A desktop robot arm turns on a thin bearing, and this piece joins the servo's horn to the bearing's inner ring and to the arm's bracket. Heights are from the horn's front face, up along the axis. The horn is 22 mm across, with four M2 threads on a 16 mm circle and two 2 mm drive pins opposite each other on the same circle, at 45° to the screws. The inner ring has a bore of 38.1 mm and an outside of 41.1 mm, and lies from −1.51 to 3.25; the outer ring begins at 44.6 mm. The bracket's flat underside is at 3.25, with six M3 threads on a 30.4 mm circle, screwed from below. Over the horn's screws it has pockets for their heads, 4.2 mm across and 2.4 mm deep, and over the pins, which end at 5.5, two 2 mm holes 4 mm deep. The servo's cap ends at −3.75. The joint passes up to 2.77 N m and the arm tilts it with 1.4 N m. We need 20 a year, for indoor use.

The ring has to be clamped between this piece and the bracket, so the hub is a journal with a flange under it.

- The flange is 41.5 mm across and 1.7 mm thick. It covers the inner ring and stays clear of the outer one. Its underside is 0.5 mm above the servo's cap.
- The journal is 4.51 mm high, and its top, at 3.0, ends 0.25 mm under the bracket. A journal just as high as the ring, 4.76 mm, has nothing to spare: if it prints a little high, the bracket lands on the plastic and the ring isn't clamped. With the 0.25 mm, the bracket bears on the ring even if the print is 0.1 mm high and the ring 0.12 mm narrow, which is within the usual tolerance for its width.
- A cup of 22.3 mm centres the horn and leaves a 3 mm plate over it for the M2 screws and pins.
- Six M3 screws go up through 4.25 mm of plastic, with their heads sunk in the flange.
- If the two pins took all the torque, each would carry 2.77 / 0.016 = 173 N, or 29 MPa over 2 x 3 mm. That is why the print is solid; the clamped screws share the load.

It is PLA, filament-printed top face down. The journal is then milled to 38.13 mm for a light press fit, and the pin holes are reamed.

CAD program (build123d, mm):

```python
"""Yaw hub. The horn's front face, the brief's zero, is at z = 21 here."""

import math
from build123d import *

HORN_D = 22
HORN_FACE = 21
HORN_CIRCLE = 16
PLAY, LEAD_IN = 0.3, 0.4
M2_HOLE = 2.3
M3_HOLE = 3.4
DRIVE_PIN = (2, 8, 2.5)
YAW_BEARING = (38.1, 47.625, 4.762)  # four-point contact, 1 1/2 x 1 7/8 x 3/16 inch
SEAT_PRESS = 0.03  # interference of the seats; shoulders keep the bearings when the plastic creeps
YAW_JOURNAL = YAW_BEARING[0] + SEAT_PRESS
YAW_SERVO_Z, HORN_FLOAT = 18.75, 0.5  # the yaw horn has no centre screw: it floats on its spline, which takes only torque
HUB_Z, HUB_TOP, HUB_FLANGE, HUB_CIRCLE, HUB_SCREWS, HUB_GRIP = 37, 43.5, 41.5, 30.4, 6, 4.5
HUB_GAP = 0.25  # the journal ends this far under the bracket, so that the bracket bears on the ring
YAW_BEARING_Z = HUB_TOP - YAW_BEARING[2]
YAW_HORN_Z = YAW_SERVO_Z + HORN_FLOAT


def horn_holes(start=0, count=4, circle=HORN_CIRCLE):
    angles = [math.radians(start + 360 * k / count) for k in range(count)]
    return [(circle / 2 * math.cos(a), circle / 2 * math.sin(a)) for a in angles]


HUB_HOLES = horn_holes(0, HUB_SCREWS, HUB_CIRCLE)
TWO_PINS = horn_holes(45, 2)
FLIP = Rot(180, 0, 0)


def turned(*outline):
    """A solid of revolution about z from (radius, z) corners."""
    with BuildPart() as body:
        with BuildSketch(Plane.XZ):
            Polygon(*outline, align=None)
        revolve(axis=Axis.Z)
    return body.part


def counterbore(hole, head, start, seat, top):
    """A screw's room along z: its clearance hole from start, its head's from seat to top."""
    return turned((0, start), (hole / 2, start), (hole / 2, seat), (head / 2, seat), (head / 2, top), (0, top))


foot, shoulder, top = HUB_Z - YAW_HORN_Z, YAW_BEARING_Z - YAW_HORN_Z, HUB_TOP - YAW_HORN_Z  # top is the bracket's underside
r, cup, journal_top = YAW_JOURNAL / 2, (HORN_D + PLAY) / 2, top - HUB_GAP
with BuildPart() as hub:
    with BuildSketch(Plane.XZ):
        Polygon((0, HORN_FACE), (cup, HORN_FACE), (cup, foot + PLAY), (cup + PLAY, foot), (HUB_FLANGE / 2, foot), (HUB_FLANGE / 2, shoulder), (r, shoulder), (r, journal_top - LEAD_IN), (r - LEAD_IN, journal_top), (0, journal_top), align=None)
    revolve(axis=Axis.Z)
    with Locations(*[(x, y, top) for x, y in horn_holes()]):
        Hole(M2_HOLE / 2)
    with Locations(*[(x, y, top) for x, y in TWO_PINS]):
        Hole(DRIVE_PIN[0] / 2)
    with Locations(*[Pos(x, y, top) * FLIP for x, y in HUB_HOLES]):
        add(counterbore(M3_HOLE, 6, 0, HUB_GRIP, top - foot), mode=Mode.SUBTRACT)

result = hub.part
```
